Design the front half of a hoist's outer skin. Datum is the hoist's middle: u forward, v up, y across to the left.

Two 6 mm side plates stand inside it, 150 over their outer faces. They reach u = 135.8, with front corners cut at 45° from v = ±86.3, and stop at v = ±136.4. The skin is welded to them and ties them to the crane's mount, so it carries 48 kg of hoist and up to 1.5 kN of rope pull. The mount's two 6 mm ribs are welded to its front at y = ±18, up to v = 15, and the mount's 8 mm foot under its floor, from u = 2 forward. A removable rear half, 304 high outside, meets it at u = −75 and is screwed to two bars welded inside the skin's top and floor, which reach forward to u = −63.

A 5 mm rope leaves forward at v = 92, wanders 14 to each side and can rise 6. A plastic outlet covers the opening, held by M4 screws at y = ±40, v = 64 and y = 0, v = 43.

Cables pass the front in grommets for 14 holes at y = 0, v = −60 and y = 48, v = 25. An M16 cable gland sits in the floor at u = −48, y = −20. Indoors; 200 a year.

The skin follows the side plates, so it is one strip of S235 sheet with four 45° bends. It is laser-cut flat with its openings and then folded. It is 150 wide, flush with the plates' outer faces.

I choose 4 mm. That welds well to 6 mm plates and gives the M4 outlet screws almost six threads, so no nuts are needed inside. The bends have a 4 mm inside radius, and in front the skin stands 0.2 off the plates so they slip in before welding.

The rope leaves just above the upper front bend, so its window runs across that bend: from v = 66 on the front face to 34 mm up the slope. It is 56 wide, which leaves 11.5 beside the rope at the ends of its wander.

The strip stops at u = −74.5, half a millimetre short of the seam. The gland's hole is 16.5, the two grommets' 14.

The model, in CadQuery:

```python
"""Front band. x is u, y is v, and z runs against the brief's y."""

import math
import cadquery as cq


def about(centre, spots):
    return [(centre[0] + x, centre[1] + y) for x, y in spots]


ROPE_Z = 2642
TAIL_Z = 2480
TAIL_CABLE = (0, 10)
GROMMET_HOLE = 14
HOIST_Z = 2550
HOIST = (140, 152, 64, 22)  # half depth, half height, front and rear chamfer
FRAME_W = 150
BAND_T = 4
BAND_GAP = 0.5
SEAM_U = -75
WINDOW_W, WINDOW_V, WINDOW_SLANT = 56, 66, 34
OUTLET_SCREWS = [(-40, -28), (40, -28), (0, -49)]
RESISTOR_WAY = (48, 25)  # y, v of its lead's grommet in the front band
MAINS_ENTRY = (-48, -20)
GLAND_HOLE = 16.5


def prism(points, width):
    """A closed outline in u and v, extruded evenly to both sides of the middle."""
    return cq.Workplane("XY", origin=(0, 0, -width / 2)).polyline(points).close().extrude(width)


def hoist_corners(depth, height, front, rear, inset=0):
    """The hoist's section, anticlockwise from the lower front; inset moves every side inward."""
    u, v, shrink = depth - inset, height - inset, inset * (2 - math.sqrt(2))
    front, rear = front - shrink, rear - shrink
    return [(u - front, -v), (u, front - v), (u, v - front), (u - front, v), (rear - u, v), (-u, v - rear), (-u, rear - v), (rear - u, -v)]


def band(side):
    """The frame's skin: side 1 is the welded front, -1 the screwed rear."""
    outer = prism(hoist_corners(*HOIST), FRAME_W).edges("|Z").fillet(2 * BAND_T)
    inner = prism(hoist_corners(*HOIST, BAND_T), FRAME_W).edges("|Z").fillet(BAND_T)
    half = (
        cq.Workplane("YZ", origin=(SEAM_U + side * BAND_GAP, 0, 0))
        .rect(3 * HOIST[1], 2 * FRAME_W)
        .extrude(side * 2 * HOIST[0])
    )
    return outer.cut(inner).intersect(half)


FRONT_FACE = cq.Plane((HOIST[0], 0, 0), (0, 0, -1), (1, 0, 0))  # its x is the crane's y, its y is v
OUTLET_THREADS, FRONT_GROMMETS = about((0, ROPE_Z - HOIST_Z), OUTLET_SCREWS), [(0, TAIL_Z + TAIL_CABLE[1] - HOIST_Z), RESISTOR_WAY]

corner, slant = cq.Vector(HOIST[0], HOIST[1] - HOIST[2]), cq.Vector(-1, 1).normalized()
top, inward = corner + slant * WINDOW_SLANT, cq.Vector(-1, -1).normalized() * 10
window = [(HOIST[0] - 15, WINDOW_V), (HOIST[0] + 15, WINDOW_V), (top - inward).toTuple()[:2], (top + inward).toTuple()[:2]]

front = (
    band(1)
    .cut(prism(window, WINDOW_W))
    .copyWorkplane(cq.Workplane(FRONT_FACE))
    .pushPoints(OUTLET_THREADS)
    .hole(4, BAND_T)  # M4
    .copyWorkplane(cq.Workplane(FRONT_FACE))
    .pushPoints(FRONT_GROMMETS)
    .hole(GROMMET_HOLE, BAND_T)
    .copyWorkplane(cq.Workplane("XZ", origin=(0, -HOIST[1], 0)))
    .pushPoints([(MAINS_ENTRY[0], -MAINS_ENTRY[1])])
    .hole(GLAND_HOLE, BAND_T)
)

result = front
```
